A gantry's carriage plate stands behind the beam; this part lies on its top edge, reaches over the beam and carries both drives. Coordinates: x from the plate's left end, y forward from its top edge's middle, z up from that edge. The edge is 359 x 20 mm.

- Edge: M8 threads at x 44, 119, 184, 347; 6 mm pins at 84 (round) and 331 (diamond, relieved along x).
- Beam top: z -20, with a belt up to z -10.
- Traverse drive: upright plate at y 156, M6 at x 159, 175, 279, z 7.5. Behind it, 80 mm idlers at x 225 and 333, z 30, on 33 mm pins. The belt rises between them.
- Lift drive: upright plate, M6 from below at x 248, y 26, 50, 74. Its idler, 80 mm, x 257 to 283, has its axis at y -15, z 43.
- Junction box: M5 at x 34 (y 107, 140) and x 159 (y 107, 130).

Each drive pulls with 1,400 N, the lift's vertically at y -56.

Everything here hangs on how well two drives line up with their belts, so the deck is milled from one 15 mm plate of 6061 and anodised. It measures 359 x 165 mm. Two reamed 6 mm holes locate it on the carriage's pins, and four M8 screws hold it.

The traverse idlers dip below the deck's top, so the front is cut back by 39 mm, the pins' length and 6 mm more. Between the idlers a tongue 16 mm wide remains. It passes through the belt's loop and gives the drive plate its third screw; the others sit in the solid part on the left. At the rear, a bay of 64 x 32 mm takes the lift's lower idler and lets it slide off its pin.

The lift's pull bends the deck at the carriage plate's front face by 1,400 x 66 / (295 x 15² / 6) = 8 MPa, averaged over the width.

The part in FreeCAD (millimetres):

```python
"""Deck. The X idlers hang in its two front notches, and the tongue between them passes through the belt's loop; the lower Z idler dips into the rear notch.
X is the traverse, Z the lift. The origin lies 159 mm from the carriage plate's left end and 90 mm behind the middle of its top edge, at the edge's height; y points backward."""

import math
import FreeCAD as App
import Part
from FreeCAD import Vector

BACK = Vector(0, 1, 0)
DOWN = Vector(0, 0, -1)
UP = Vector(0, 0, 1)
SIDES = (-1, 1)
PITCH = {3: 0.5, 4: 0.7, 5: 0.8, 6: 1, 8: 1.25, 10: 1.5, 12: 1.75}
CLEAR = {3: 3.4, 4: 4.5, 5: 5.5, 6: 6.6, 8: 9, 10: 11, 12: 13.5}
DOWEL = 6


def corners(a, b):
    return [(i * a / 2, j * b / 2) for i in SIDES for j in SIDES]


GUIDE_20 = dict(w=20, h=17.5, waist=14.6, screw=5, head=9.5, sink=8.5, top=30, gap=4.6, wide=44, long=77.5, steel=50.5, holes=corners(36, 32), deep=6)
BEAM = 180
BEAM_Y = -230
BEAM_BACK = BEAM_Y + BEAM / 2
PAD_T = 10
BELT_T = 2.2
IDLER_D = 80
IDLER_W = 26
IDLER_SPREAD, IDLER_DROP = 54, 53
BELT_LANE = 16  # from a motor plate to the middle of its belt
IDLER_Z = BELT_LANE - IDLER_W / 2
PIN_L = 33
LEAD_IN = 0.5
ANCHOR_T = 8
PULLEY_RISE = ANCHOR_T + BELT_T + IDLER_D / 2 + IDLER_DROP
MOTOR_PLATE_T = 12
CARRIAGE_X, CARRIAGE_T = (-159, 200), 20
CARRIAGE_BACK = BEAM_BACK + PAD_T + GUIDE_20["top"] + CARRIAGE_T
CARRIAGE_Y = CARRIAGE_BACK - CARRIAGE_T / 2
DECK_T = 15
DECK_FRONT = BEAM_Y - BELT_LANE
DECK_SCREWS, DECK_DOWELS = (-115, -40, 25, 188), (-75, 172)
X_DRIVE_X, X_PLATE_SCREWS, Z_PLATE_SCREWS = 120, (0, 104, 120), (-12, 12, 36)
HOOD_X = -73
HOOD_Y = -250
HOOD_BASE_SCREWS = [(-52, 53), (-52, 20), (73, 53), (73, 30)]
ARM_X = 70
ARM_FRONT = -25
Z_BELT_X = 41
Z_PLATE_X = Z_BELT_X - BELT_LANE - MOTOR_PLATE_T / 2


def on(z, points):
    return [(x, y, z) for x, y in points]


def around(centres, pattern):
    return [(a + u, b + v) for a, b in centres for u, v in pattern]


def outline(points):
    """A polygon; the third number is the radius of that corner."""
    arcs = []
    for i, (x, y, r) in enumerate(points):
        p = Vector(x, y, 0)
        before = (Vector(*points[i - 1][:2], 0) - p).normalize()
        after = (Vector(*points[(i + 1) % len(points)][:2], 0) - p).normalize()
        half = before.getAngle(after) / 2
        reach = r / math.tan(half)
        middle = p + (before + after).normalize() * (r / math.sin(half) - r)
        arcs.append((p + before * reach, middle, p + after * reach))
    edges = []
    for i, arc in enumerate(arcs):
        edges.append(Part.Arc(*arc).toShape())
        edges.append(Part.LineSegment(arc[2], arcs[(i + 1) % len(arcs)][0]).toShape())
    return Part.Face(Part.Wire(edges))


def drill(shape, points, d, depth, way=DOWN, countersink=None):
    for p in points:
        shape = shape.cut(Part.makeCylinder(d / 2, depth, Vector(*p), way))
        if countersink:
            shape = shape.cut(Part.makeCone(countersink / 2, d / 2, (countersink - d) / 2, Vector(*p), way))
    return shape


def tap(shape, points, size, depth, way=DOWN, blind=False):
    """A thread at its major diameter; a blind one is drilled three pitches deeper."""
    shape = drill(shape, points, size, depth, way)
    if blind:
        pitch = PITCH[size]
        shape = drill(shape, points, round(size - pitch + 0.01, 1), depth + 3 * pitch, way)
    return shape


def ream(shape, points, depth, way=DOWN):
    return drill(shape, points, DOWEL, depth, way, countersink=DOWEL + 2 * LEAD_IN)


(x0, x1), back, notch, tongue = CARRIAGE_X, CARRIAGE_BACK - 1, DECK_FRONT + PIN_L + 6, 8
wall, bay = X_DRIVE_X - IDLER_SPREAD - IDLER_D / 2 - 3, ARM_X + Z_BELT_X - BELT_LANE
bay_end, bay_front = bay + IDLER_Z + IDLER_W + PIN_L + 2, back - 32

deck = outline([(x0, DECK_FRONT, 3), (wall, DECK_FRONT, 1), (wall, notch, 9), (X_DRIVE_X - tongue, notch, 9), (X_DRIVE_X - tongue, DECK_FRONT, 1),
                (X_DRIVE_X + tongue, DECK_FRONT, 1), (X_DRIVE_X + tongue, notch, 9), (x1, notch, 8), (x1, back, 3),
                (bay_end, back, 3), (bay_end, bay_front, 9), (bay, bay_front, 9), (bay, back, 3), (x0, back, 3)]).extrude(UP * DECK_T)
deck = drill(deck, [(x, CARRIAGE_Y, DECK_T) for x in DECK_SCREWS], CLEAR[8], DECK_T)
deck = ream(deck, [(x, CARRIAGE_Y, DECK_T) for x in DECK_DOWELS], DECK_T)
deck = tap(deck, on(DECK_T, around([(HOOD_X, HOOD_Y)], HOOD_BASE_SCREWS)), 5, DECK_T)
deck = drill(deck, [(ARM_X + Z_PLATE_X, ARM_FRONT - PULLEY_RISE - v, 0) for v in Z_PLATE_SCREWS], CLEAR[6], DECK_T, UP)
deck = tap(deck, [(X_DRIVE_X - u, DECK_FRONT, DECK_T / 2) for u in X_PLATE_SCREWS], 6, 15, BACK, blind=True)

result = deck
Part.show(result)
```
